Back half of a toy robot's head. Datum: the head's centre, on the seam.
- The front shell, of ABS, is eight-sided, 128 mm across its upright and level flats and 135 mm across the slanting ones, with 2.2 mm walls. On top it has half of a post, 18.5 mm across and 23.5 mm high. It has 6.1 mm sockets at 27 mm to each side, 50 mm up and down, and a rebate inside its rim, 1.1 mm wide and 2.1 mm deep. The two must never come apart.
- Ears: 16.7 mm holes on the seam, one to each side. Behind each sits a nut with a 34 mm square flange, 3 mm thick, and a 21 mm sleeve; it may not turn or drop.
- Eyes: square pegs, 30.3 mm to each side and 8 mm up, taper to 26 mm and come out at the back. Their barbs need 5 mm free behind the seam.
- Neck: half of a 30 mm spigot. The torso's socket begins 64.5 mm down; 26 mm below that end four sprung fingers, with teeth every 11.25° at radius 14.1 mm.

"Never apart" means a weld, and ABS welds well with ultrasound. So this shell carries everything that melts: a ridge 0.8 mm wide and 0.45 mm high round the rim and along post and neck, and four pins whose feet are 0.3 mm larger than their sockets. The pins are cross-shaped, which avoids thick lumps. A lip 1 mm thick and 2 mm high lines up the rims before the weld.

Each ear nut sits between two notched ribs that hold its flange with 0.2 mm of play, so it stays in line while the ear is out. The sleeves that guide the eye pegs stop 6 mm short of the seam and leave the barbs their room.

The half neck has a 28 mm waist, ten ribs of 0.65 mm for the fingers, and a bead with a 30° ramp that a child can pull through. All of it draws square to the seam, the eye sleeves' bores from the back, so a plain two-plate mould makes it.

The model, in CadQuery:

```python
"""Rear shell. The back of the head. A lip and four cross-shaped pins locate the face; a ridge and the pins' feet weld to it"""

import math
import cadquery as cq

WALL, RIB = 2.2, 1.4
DRAFT, BORE_DRAFT = 1, 0.6
LEAD_IN = 0.6
THREAD_D = 16
THREAD_PLAY = 0.7
HOLE_D = THREAD_D + THREAD_PLAY
NUT_D, NUT_T, NUT_PLAY = 21, 3, 0.2  # sleeve and flange
NUT_W = 34  # the ear nut's flange is too large for the 31.7 small-parts cylinder of EN 71-1
EAR_NUT_L = 12
BENCH_Z = 160
SHIRT = (56, 2.5, 109, 100, 47)  # the torso between its straps: half depth, draft, height, radii of crown and shoulder
NECK_D = 30
SOCKET_L = 26
SOCKET_TOP = 115.5
HEAD_Z, HEAD_A, HEAD_FLAT, HEAD_HALF, HEAD_R, HEAD_EDGE = 340, 64, 31.5, 38.5, 8, 4.5
POST_D, POST_H = 18.5, 23.5
BEAD_H, BEAD_L, BEAD_RAMP = 1, 5.5, 30  # the head pulls off with about 25 N
NECK_CLICK, NECK_RIBS, NECK_RIB_L, NECK_RIB_H = 360 / 32, 10, 9, 0.65  # on each shell; nearer the seam they would not draw
LIP_T = 1
LIP_H = 2
RIDGE_W, RIDGE_H, RIDGE_AT = 0.8, 0.45, 0.55  # the energy director, drawn as moulded; it melts into the front shell
PIN_D, PIN_L, PIN_Y, PIN_Z = 6, 5, 27, 50
PIN_SHEAR, PIN_SHEAR_L = 0.3, 1.5  # each pin's foot is larger than its socket, and welds in it
EAR_NUT_Y, EAR_RIB_T = 61.2, 1.2
EYE_Y = 30.3
EYE_Z = 8
EYE_W = 26
EYE_R = 1.5
EYE_PROUD = 1.5
EYE_MOUTH_R = 2
SLEEVE_T = 1.5
EYE_PLAY = 0.15
EYE_BARB_L = 5
FLUTE_LAND = 0.2
SIDES = (1, -1)
EAR_RIB_AT = (NUT_D + EAR_RIB_T) / 2 + NUT_PLAY  # the ribs keep the nut in line with its hole while the ear is out
WAIST_R = NECK_D / 2 - BEAD_H
FINGER_ROOT = SHIRT[2] - WALL


def tan(degrees):
    return math.tan(math.radians(degrees))


def turned(*profile):
    """A solid about Z through points (r, z), closed along the axis."""
    points = [(0, profile[0][1]), *profile, (0, profile[-1][1])]
    return cq.Workplane("YZ").polyline(points).close().revolve(360, (0, 0), (0, 1))


def ear_nut_ribs():
    """Two ribs from the head's seam (x = 0) to its face, with the sleeve between them, notched for the flange."""
    slope, end, back = tan(BORE_DRAFT), NUT_W / 2 + NUT_PLAY, -NUT_T - NUT_PLAY
    near, far = ((NUT_W / 2 - x) * slope for x in (-1, end))
    notch = (
        cq.Workplane("XY", origin=(0, EAR_NUT_Y, 0))
        .polyline([(end, far), (-1, near), (-1, back - 1), (LEAD_IN + 1, back - near), (end, back - far)])
        .close()
        .extrude(NUT_W, both=True)
    )
    return (
        cq.Workplane("YZ", origin=(HEAD_HALF, EAR_NUT_Y, 0))
        .pushPoints([(NUT_T - (EAR_NUT_L - 1) / 2, s * EAR_RIB_AT) for s in SIDES])
        .rect(EAR_NUT_L - 1, EAR_RIB_T + 2 * HEAD_HALF * slope)
        .extrude(-HEAD_HALF, taper=BORE_DRAFT)
        .cut(notch)
    )


def neck_rib(z):
    """A rib on the neck, upward from z"""
    run, sunk = WAIST_R * math.radians(NECK_CLICK) / 2 - FLUTE_LAND, 0.3
    foot = FLUTE_LAND / 2 + run * (1 + sunk / NECK_RIB_H)
    return (
        cq.Workplane("XY", origin=(0, 0, z))
        .polyline([
            (WAIST_R - sunk, -foot),
            (WAIST_R + NECK_RIB_H, -FLUTE_LAND / 2),
            (WAIST_R + NECK_RIB_H, FLUTE_LAND / 2),
            (WAIST_R - sunk, foot),
        ])
        .close()
        .extrude(NECK_RIB_L)
    )


def head_outline(inset, x=0.0):
    a, b = HEAD_A - inset, HEAD_FLAT - inset * tan(22.5)
    points = [(a, b), (b, a), (-b, a), (-a, b), (-a, -b), (-b, -a), (b, -a), (a, -b), (a, b)]
    outline = cq.Sketch().polygon(points).vertices().fillet(HEAD_R - inset)
    return cq.Workplane("YZ", origin=(x, 0, 0)).placeSketch(outline)


def head_body(inset=0.0):
    """Half of the head, from its seam to +X, with half of the post and of the neck; or the room inset inside it."""
    r, root, top = POST_D / 2 - inset, HEAD_A - 0.3 - inset, HEAD_A + POST_H - inset
    neck, seat = NECK_D / 2, BENCH_Z + SOCKET_TOP - HEAD_Z
    bead = seat - SOCKET_L - 0.1
    ramp = bead - BEAD_H / tan(BEAD_RAMP)
    post = (
        cq.Workplane("YZ")
        .moveTo(0, root - 1)
        .lineTo(r + 2.5, root - 1)
        .lineTo(r + 2.5, root)
        .lineTo(r + 1.5, root)
        .tangentArcPoint((r, root + 1.5), relative=False)
        .lineTo(r, top - 1.5)
        .tangentArcPoint((r - 1.5, top), relative=False)
        .lineTo(0, top)
        .close()
        .revolve(360, (0, 0), (0, 1))
    )
    body = (
        head_outline(inset)
        .extrude(HEAD_HALF - inset, taper=DRAFT)
        .faces(">X")
        .edges()
        .fillet(HEAD_EDGE - inset)
        .union(post)
    )
    if inset:
        bore = (neck + WAIST_R) / 2 - inset
        body = body.union(turned((bore, 5 - HEAD_A), (bore, bead - BEAD_L + inset + 0.5), (0.01, bead - BEAD_L + inset)))
    else:  # the neck, with a collar to stand on, ribs for the fingers, and a bead that a child can pull through its socket
        body = body.union(turned(
            (neck + WALL + 0.5, 1 - HEAD_A), (neck + WALL + 0.5, seat), (neck, seat), (neck, seat - SOCKET_TOP + FINGER_ROOT),
            (WAIST_R, seat - SOCKET_TOP + FINGER_ROOT - 5), (WAIST_R, bead), (neck, ramp), (neck, ramp - 0.5),
            (WAIST_R - 0.3, bead - BEAD_L + 0.3), (0.01, bead - BEAD_L),
        ))
        rib = neck_rib(ramp)
        for i in range(NECK_RIBS):
            body = body.union(rib.rotate((0, 0, 0), (0, 0, 1), (i - (NECK_RIBS - 1) / 2) * NECK_CLICK))
    half = cq.Workplane("XY").box(2 * HEAD_A, 4 * HEAD_A, 4 * HEAD_A, centered=(False, True, True))
    return body.intersect(half)


def eye_width(x):
    """The tapered eye peg's width where it passes x in the head."""
    return EYE_W + 2 * (x + HEAD_HALF + EYE_PROUD) * tan(BORE_DRAFT)


def eye_tunnel(wall=0.0):
    """A square tunnel from the face toward the seam. The peg's barbs catch behind the front one; the rear one leaves them room."""
    face, end = HEAD_HALF - wall / 2, EYE_BARB_L + 1 if wall else 0
    grown = face * tan(DRAFT) + EYE_PLAY + wall
    width = eye_width(0) + 2 * grown
    squares = (
        cq.Sketch()
        .push([(s * EYE_Y, EYE_Z) for s in SIDES])
        .rect(width, width)
        .reset()
        .vertices()
        .fillet(EYE_R + grown)
    )
    return cq.Workplane("YZ", origin=(face, 0, 0)).placeSketch(squares).extrude(end - face, taper=DRAFT)


def head_lip():
    """The stepped rim by which the rear shell enters the front one, broken at post, neck and ears"""
    return (
        head_outline(WALL - LIP_T, -0.5)
        .extrude(LIP_H + 0.5, taper=DRAFT)
        .cut(head_outline(WALL, -0.5).extrude(LIP_H + 1))
        .cut(cq.Workplane("XY").box(10, NECK_D + 8, 3 * HEAD_A))
        .cut(cq.Workplane("XY").box(10, 3 * HEAD_A, 2 * EAR_RIB_AT + 4))
    )


def weld_ridge():
    """The energy director on the rear shell's seam: round the head, and along both sides of post and neck"""
    lean, sunk = math.degrees(math.atan((RIDGE_W - 0.1) / 2 / RIDGE_H)), 0.1
    half, waist = RIDGE_W / 2 + sunk * tan(lean), WAIST_R - (WALL - BEAD_H / 2) / 2
    neck_end = BENCH_Z + SOCKET_TOP - SOCKET_L - HEAD_Z - BEAD_L + WALL
    inside = head_outline(RIDGE_AT + half - (RIDGE_H + 2 * sunk) * tan(lean), RIDGE_H + sunk).extrude(-RIDGE_H - 3 * sunk, taper=lean)
    ridge = (
        head_outline(RIDGE_AT - half, -sunk)
        .extrude(RIDGE_H + sunk, taper=lean)
        .cut(inside)
        .cut(cq.Workplane("XY").box(10, 3 * HEAD_A, HOLE_D + 1))
    )
    for y, start, end in (((POST_D - WALL) / 2, HEAD_A - WALL, HEAD_A + POST_H - WALL), (waist, WALL - HEAD_A, neck_end)):
        sides = (
            cq.Workplane("YZ", origin=(-sunk, 0, 0))
            .pushPoints([(s * y, (start + end) / 2) for s in SIDES])
            .rect(2 * half, abs(end - start))
            .extrude(RIDGE_H + sunk, taper=lean)
        )
        ridge = ridge.cut(cq.Workplane("XY", origin=(0, 0, start)).box(10, 2 * y, 4 * WALL)).union(sides)
    return ridge


def head_shell():
    """What both shells have, from the seam to +X: eye sleeves, half of each ear's hole, and ribs for the ear nuts."""
    ribs = ear_nut_ribs().intersect(head_body(WALL / 2))
    shell = head_body().cut(head_body(WALL)).union(eye_tunnel(SLEEVE_T)).cut(eye_tunnel())
    mouths = shell.faces(">X").val().innerWires()
    shell = shell.newObject([edge for mouth in mouths for edge in mouth.Edges()]).fillet(EYE_MOUTH_R)
    shell = shell.union(ribs).union(ribs.mirror("XZ"))
    for s in SIDES:
        shell = shell.cut(cq.Workplane("XZ", origin=(0, s * HEAD_A, 0)).circle(HOLE_D / 2).extrude(1.5 * WALL, both=True))
    return shell


length, foot = HEAD_HALF - WALL / 2, (PIN_D + 0.1 + PIN_SHEAR) / 2
blade = (
    cq.Workplane("XY", origin=(0, 0, -length))
    .rect(PIN_D + 1 + 2 * length * tan(BORE_DRAFT), RIB + 0.5)
    .extrude(length + PIN_L, taper=BORE_DRAFT)
)
pin = (
    blade.union(blade.rotate((0, 0, 0), (0, 0, 1), 90))
    .intersect(turned(
        (foot + (length + PIN_SHEAR_L) * tan(BORE_DRAFT), -length), (foot, PIN_SHEAR_L), (PIN_D / 2 - 0.1, PIN_SHEAR_L + 0.3),
        (PIN_D / 2 - 0.15, PIN_L - 1), (PIN_D / 2 - 0.8, PIN_L),
    ))
    .rotate((0, 0, 0), (0, 1, 0), 90)
)
shell = head_shell().mirror("YZ").union(head_lip()).union(weld_ridge())
for a in SIDES:
    for b in SIDES:
        shell = shell.union(pin.translate((0, a * PIN_Y, b * PIN_Z)))

result = shell
```
